A hydraulic power pack on a vehicle's deck needs a box round it against knocks and dust, and this part forms the box's upright walls. Datum is the pack's centre on the deck. The pack stands on a plate of 330 × 168 mm and is 520 mm high; the deck has M6 threads at 108.6 mm lengthwise and 124 mm crosswise, in all four quarters. On one long side six 10 mm hoses, with thin leads tied to them, leave 36 mm above the deck, from 32 to 142 mm along, and two cables pass at -4 and 13 mm. Rubber edge trim lines the hole that they share, and takes 1.5 mm of it all round. A battery case stands 145 mm from the centre on the other side; the rim of its lid, 283 to 321 mm above the deck, comes as near as 141.5 mm. A lift-off lid is held by one M5 screw in the middle of each long side, 600 mm up. Sixty boxes a year.

The walls must go round a pack that is already bolted down, and they bear no load but knocks. Two identical L-shaped halves make the box, so one flat pattern in 2 mm DC01 serves both. One half is turned round and welded to the other at two corners.

- **Size:** the box is 362 × 280 mm outside, which leaves 5 mm to the battery case and 1.5 mm to the rim of its lid. The walls end at 608 mm, well above the pack.
- **Foot:** a 28 mm flange bends inward along the long wall, with two holes for the deck's M6 threads. Nothing sticks out to trip on.
- **Hoses:** a slot of 200 × 36 mm, centred at 70 mm along and 36 mm up, passes all hoses and cables.
- **Lid:** a clinched M5 nut in each long wall takes its screw, since 2 mm sheet is too thin to tap.

The price of identical halves is a second slot on the far side that nothing uses.

The part in CadQuery (millimetres):

```python
"""Pack box wall."""

import cadquery as cq

SHEET = 2
PACK_BOX = (181, 140, 613)  # half length, half width, height
CLEARANCE = {6: 6.6}
CLINCH = {5: (6.4, 8.7, 2)}  # shank, body, the body's height
HANDS = (-1, 1)
PACK_SLOT = (70, 36)


def box_wall(box):
    """Half of a box: two sides and a foot. The other half is the same, turned round."""
    a, b, high = box
    t, bend = SHEET, 2 * SHEET  # the bends' outer radius is twice the sheet
    top = high - 5

    sides = (
        cq.Workplane("XY", origin=(0, 0, bend))
        .moveTo(a - t, -b)
        .lineTo(bend - a, -b)
        .tangentArcPoint((-a, bend - b), relative=False)
        .lineTo(-a, b)
        .lineTo(t - a, b)
        .lineTo(t - a, bend - b)
        .tangentArcPoint((bend - a, t - b), relative=False)
        .lineTo(a - t, t - b)
        .close()
        .extrude(top - bend)
    )
    # the end side reaches down to the floor, clear of the foot's bend
    skirt = cq.Workplane("XY", origin=(-a, bend - b, 0)).box(t, 2 * b - bend, bend, centered=False)
    foot = (
        cq.Workplane("YZ", origin=(8 - a, 0, 0))
        .moveTo(28 - b, 0)
        .lineTo(bend - b, 0)
        .tangentArcPoint((-b, bend), relative=False)
        .lineTo(t - b, bend)
        .threePointArc((bend - b - t * 0.5**0.5, bend - t * 0.5**0.5), (bend - b, t))
        .lineTo(28 - b, t)
        .close()
        .extrude(2 * (a - 8))
    )
    wall = sides.union(skirt).union(foot)

    # box screws through the foot
    wall = (
        wall.copyWorkplane(cq.Workplane("XY"))
        .pushPoints([(hand * 0.6 * a, 16 - b) for hand in HANDS])
        .circle(CLEARANCE[6] / 2)
        .cutBlind(t)
    )
    # self-clinching nut for the lid screw
    return (
        wall.copyWorkplane(cq.Workplane("XZ", origin=(0, -b, 0)))
        .pushPoints([(0, high - 13)])
        .circle(CLINCH[5][0] / 2)
        .cutBlind(-t)
    )


def make_pack_box_wall():
    # cable hole
    return (
        box_wall(PACK_BOX)
        .copyWorkplane(cq.Workplane("XZ", origin=(0, -PACK_BOX[1], 0)))
        .pushPoints([PACK_SLOT])
        .slot2D(200, 36)
        .cutBlind(-SHEET)
    )


result = make_pack_box_wall()
```
